A drone judges distance ahead with two small cameras in its nose. This part fills the opening in the nose and holds both cameras.

Datum: midway between the camera axes, in the plane of the cameras' backs.

- Cameras: 30 mm each side of the datum, looking straight ahead. Each has a base 8 x 8 x 3 mm and a barrel 6 mm across and 3.3 mm long.
- In front of each: a glass window 10.5 x 0.8 mm, its inner face 6.4 mm ahead of the datum, inside a trim ring 12.5 mm outside and 1.6 mm high.
- Nose opening: 76 mm wide, reaching 7.8 mm above and below the axes. Within 13 mm of the middle its lower edge rises to 0.2 mm above the axes.
- The outside continues the nose, 15.3 mm ahead of the datum in the middle and about 1 mm at the ends.
- The cameras must stay parallel, outdoors, from -10 to 40 °C.
- 4,000 a year.

Both camera seats belong in one piece, because two separate holders could turn against each other and spoil the distance reading. I mould it in dark polycarbonate, drawn forward, so the seats and the curved front come from one tool.

The band has a 1.4 mm wall and leaves 0.1 mm round its edge in the nose. Behind each camera opening a barrel adds depth: 17.4 mm across at its back, less where the band's edges cut it, and 15.1 mm where it stands out of the curved front. From the back, four ribs 8.1 mm apart centre the 8 mm camera base and set it square. They are 6 mm wide, because between ribs of 1.2 mm the base could turn 3.9° either way about its axis. This width leaves under 1°, to be calibrated out once the cameras are glued in. The barrel passes through a hole of about 6.2 mm.

From the front, a seat 12.6 mm across and 1.2 mm deep takes the trim ring and window. This puts the glass 0.1 mm ahead of the lens barrel, and the ring stands 0.4 mm proud. Around the seat the front opens out at 14° a side, so that the curved nose stays out of the camera's view.

CAD program (FreeCAD, mm):

```python
"""Fascia. Dark band across the nose, whose two barrels hold the forward stereo cameras.
The brief's datum lies at x 0, y -111.7, z 77.8; ahead is -y and up is +z."""

import math
import FreeCAD as App
import Part
from FreeCAD import Vector

SIDES = (1, -1)
WALL = 1.4
NOSE_SEAM = 78.5
NOSE_TOP = ((-127, 4, 81.5, 2.2), (-126, 10.5, 84, 2.3), (-124, 17.5, 86.5, 2.5), (-120, 27.5, 89.3, 2.6), (-116, 35, 91.2, 2.6), (-112, 38.4, 92.6, 2.5), (-104, 40.8, 94.6, 2.4),
            (-90, 42.7, 97, 2.2), (-72, 43.5, 99.2, 2.1), (-54, 43.2, 101, 2.1), (-36, 37.5, 102.4, 2.4), (-15, 28.6, 103.4, 3))
NOSE_CHIN = ((-127, 4, 75.5, 2.2), (-126, 10.5, 72.3, 2.4), (-124, 17.5, 69.2, 2.7), (-120, 27.5, 66.2, 3), (-116, 35, 64.9, 3.3), (-112, 38.4, 64.4, 3.6), (-104, 40.8, 64.3, 4),
             (-90, 42.7, 64.3, 4.4), (-72, 43.5, 64.3, 4.5), (-54, 43.2, 64.3, 4.5), (-36, 42, 64.3, 4.5), (-15, 41, 64.3, 4.5))
FASCIA = ((13.2, NOSE_SEAM - 0.4, 4), (23, 70.1, 4), (37.9, 70.1, 7.6), (37.9, 85.5, 7.6))
FRONT_EYE, EYE_FACE, FASCIA_BACK = (30, 77.8), -119.3, -111.6
BEZEL = ((5.3, 0), (6.25, 0), (6.25, 1.4), (6.05, 1.6), (5.5, 1.6), (5.3, 1.4))
BEZEL_SEAT = 1.2
CAMERA_MODULE = (8, 3, 6, 3.3)  # base square and thick, barrel across and long


def eased(rows, count, sizes=3):
    """Rows at even steps on curves that pass through the given ones and never overshoot."""
    steps = [math.dist(a[:sizes], b[:sizes]) for a, b in zip(rows, rows[1:])]
    rates = [[(v - u) / h for u, v in zip(a, b)] for a, b, h in zip(rows, rows[1:], steps)]
    slopes = [rates[0], *([2 * p * q / (p + q) if p * q > 0 else 0 for p, q in zip(a, b)] for a, b in zip(rates, rates[1:])), rates[-1]]
    out = []
    for i in range(count):
        s, k = i * sum(steps) / (count - 1), 0
        while k < len(steps) - 1 and s > steps[k]:
            s, k = s - steps[k], k + 1
        t, h = s / steps[k], steps[k]
        out.append(tuple((1 + 2 * t) * (1 - t) ** 2 * a + t * (1 - t) ** 2 * h * p + t * t * (3 - 2 * t) * b + t * t * (t - 1) * h * q for a, b, p, q in zip(rows[k], rows[k + 1], slopes[k], slopes[k + 1])))
    return out


def lean(length, angle):
    return abs(length) * math.tan(math.radians(angle))


def outline(corners, z=0.0, inset=0.0):
    """A polygon of (x, y, corner radius), moved in by inset."""
    points = [Vector(c[0], c[1], z) for c in corners]
    hand = math.copysign(1, sum(a.cross(b).z for a, b in zip(points, points[1:] + points[:1])))
    arcs, edges = [], []
    for k, corner in enumerate(corners):
        u = (points[k] - points[k - 1]).normalize()
        v = (points[(k + 1) % len(points)] - points[k]).normalize()
        turn, left = math.atan2(u.cross(v).z, u.dot(v)), Vector(0, 0, 1).cross(u + v).normalize()
        tip = points[k] + left * (hand * inset / math.cos(turn / 2))
        r = max(corner[2] - hand * math.copysign(1, turn) * inset, 0.3)
        run = r * abs(math.tan(turn / 2))
        arcs.append((tip - u * run, tip + left * math.copysign(r / math.cos(turn / 2) - r, turn), tip + v * run))
    for (a, m, b), after in zip(arcs, arcs[1:] + arcs[:1]):
        edges.append(Part.Arc(a, m, b).toShape())
        if (after[0] - b).Length > 1e-6:
            edges.append(Part.LineSegment(b, after[0]).toShape())
    return Part.Wire(edges)


def both(half):
    return [*half, *((-c[0], *c[1:]) for c in half[::-1] if c[0])]


def pairs(*spots):
    return [(side * s[0], *s[1:]) for s in spots for side in SIDES]


def along(corners, y0, y1, draft):
    """A front view (x, z) drawn from y0 to y1; it narrows toward y1."""
    loft = Part.makeLoft([outline(corners, -y0), outline(corners, -y1, lean(y1 - y0, draft))], True, True)
    return loft.rotated(Vector(0, 0, 0), Vector(1, 0, 0), 90)


def rod(a, b, d, draft=0.0):
    """d across at a; with draft it narrows toward b."""
    a, b = Vector(*a), Vector(*b)
    length = (b - a).Length
    if draft:
        return Part.makeCone(d / 2, d / 2 - lean(length, draft), length, a, b - a)
    return Part.makeCylinder(d / 2, length, a, b - a)


def spline(points, start, end):
    """A smooth cubic through points at parameters 0, 1, 2..., with the given end derivatives."""
    n = len(points) - 1
    factors, slopes = [0.0], [start]
    for i in range(1, n):
        factors.append(1 / (4 - factors[-1]))
        slopes.append(((points[i + 1] - points[i - 1]) * 3 - slopes[-1]) * factors[-1])
    slopes.append(end)
    for i in range(n - 1, 0, -1):
        slopes[i] = slopes[i] - slopes[i + 1] * factors[i]
    poles = [points[0], points[0] + start * (1 / 3)]
    for i in range(1, n):
        poles.append((points[i] + slopes[i] * (1 / 3)) * 2 - (points[i + 1] - slopes[i + 1] * (1 / 3)))
    poles += [points[n] - end * (1 / 3), points[n]]
    curve = Part.BSplineCurve()
    curve.buildFromPolesMultsKnots(poles, [4] + [1] * (n - 1) + [4], [float(i) for i in range(n + 1)], False, 3)
    return curve.toShape()


def arch(y, half, high, n, base):
    """Half a superellipse across the nose, leaning in from the seam for draft."""
    slope = min(0.025 * abs(high), 0.5 * half)
    turns = [k * math.pi / 400 for k in range(401)]
    rise = [abs(math.sin(t)) ** (2 / n) if 0 < k < 400 else 0 for k, t in enumerate(turns)]
    fine = [Vector((half - slope * r) * math.copysign(abs(math.cos(t)) ** (2 / n), math.cos(t)), y, base + high * r) for t, r in zip(turns, rise)]
    run = [0.0]
    for a, b in zip(fine, fine[1:]):
        run.append(run[-1] + (b - a).Length)
    points = [fine[0]]
    for k in range(1, 16):
        s = run[-1] * k / 16
        i = sum(r <= s for r in run) - 1
        points.append(fine[i] + (fine[i + 1] - fine[i]) * ((s - run[i]) / (run[i + 1] - run[i])))
    points.append(fine[-1])
    start, end = [Vector(-3 * slope, 0, way * high).normalize() * (run[-1] / 16) for way in (1, -1)]
    return Part.Wire([spline(points, start, end), Part.LineSegment(fine[-1], fine[0]).toShape()])


def nose(rows, wall=0.0):
    """The nose above or below its seam; with wall, the room inside."""
    way, fine, sections = math.copysign(1, rows[0][2] - NOSE_SEAM), eased(rows, 200, 2), []
    for k in [round(i * 199 / 23) for i in range(24)]:
        a, (y, w, z, n), b = fine[max(k - 1, 0)], fine[k], fine[min(k + 1, 199)]
        run = math.dist(a[:2], b[:2])
        y, w = y + wall * (b[1] - a[1]) / run + wall * (k == 199), w - wall * (b[0] - a[0]) / run
        i = min(max(sum(r[0] <= y for r in fine), 1), 199)
        slope = (fine[i][2] - fine[i - 1][2]) / (fine[i][0] - fine[i - 1][0])
        z = fine[i][2] + slope * (y - fine[i][0]) - way * wall * math.hypot(1, slope)
        base = NOSE_SEAM - way * 0.3 * wall
        sections.append(arch(y, w, z - base, n, base))
    return Part.makeLoft(sections, True, False, False, 8)


def fascia_plan():
    return along(both(FASCIA), FASCIA_BACK, -132, 0.5)


def camera_pocket(x, z):
    """Round pocket with four ribs, wide enough to set a forward camera square."""
    reach = CAMERA_MODULE[0] / 2 + 0.05
    ribs = [Part.makeBox(w, 15, h, Vector(x + u * (reach + 1.5) - w / 2, -120, z + v * (reach + 1.5) - h / 2))
            for (w, h), u, v in (((3, 6), 1, 0), ((3, 6), -1, 0), ((6, 3), 0, 1), ((6, 3), 0, -1))]
    return rod((x, FASCIA_BACK + 1, z), (x, FASCIA_BACK - 3.1, z), 12, 1).cut(ribs)


spots = pairs(FRONT_EYE)
backing = [rod((x, -130, z), (x, FASCIA_BACK + 1, z), 17.8, 0.6) for x, z in spots]
top, chin = [nose(rows).common(fascia_plan()) for rows in (NOSE_TOP, NOSE_CHIN)]
fascia = top.fuse(chin)
for rows in (NOSE_TOP, NOSE_CHIN):
    fascia = fascia.cut(nose(rows, WALL).cut(backing))
fascia = fascia.fuse([rod((x, FASCIA_BACK, z), (x, EYE_FACE, z), 15.1, 0.5) for x, z in spots])
fascia = fascia.cut([rod((x, EYE_FACE - 5, z), (x, EYE_FACE, z), 16.2, 14) for x, z in spots])
for x, z in spots:
    fascia = fascia.cut(rod((x, EYE_FACE - 1, z), (x, EYE_FACE + BEZEL_SEAT, z), 2 * BEZEL[1][0] + 0.1))
    fascia = fascia.cut(camera_pocket(x, z))
fascia = fascia.cut([rod((x, -121, z), (x, -110, z), CAMERA_MODULE[2] + 0.3, 0.5) for x, z in spots])

result = fascia.removeSplitter()
Part.show(result)
```
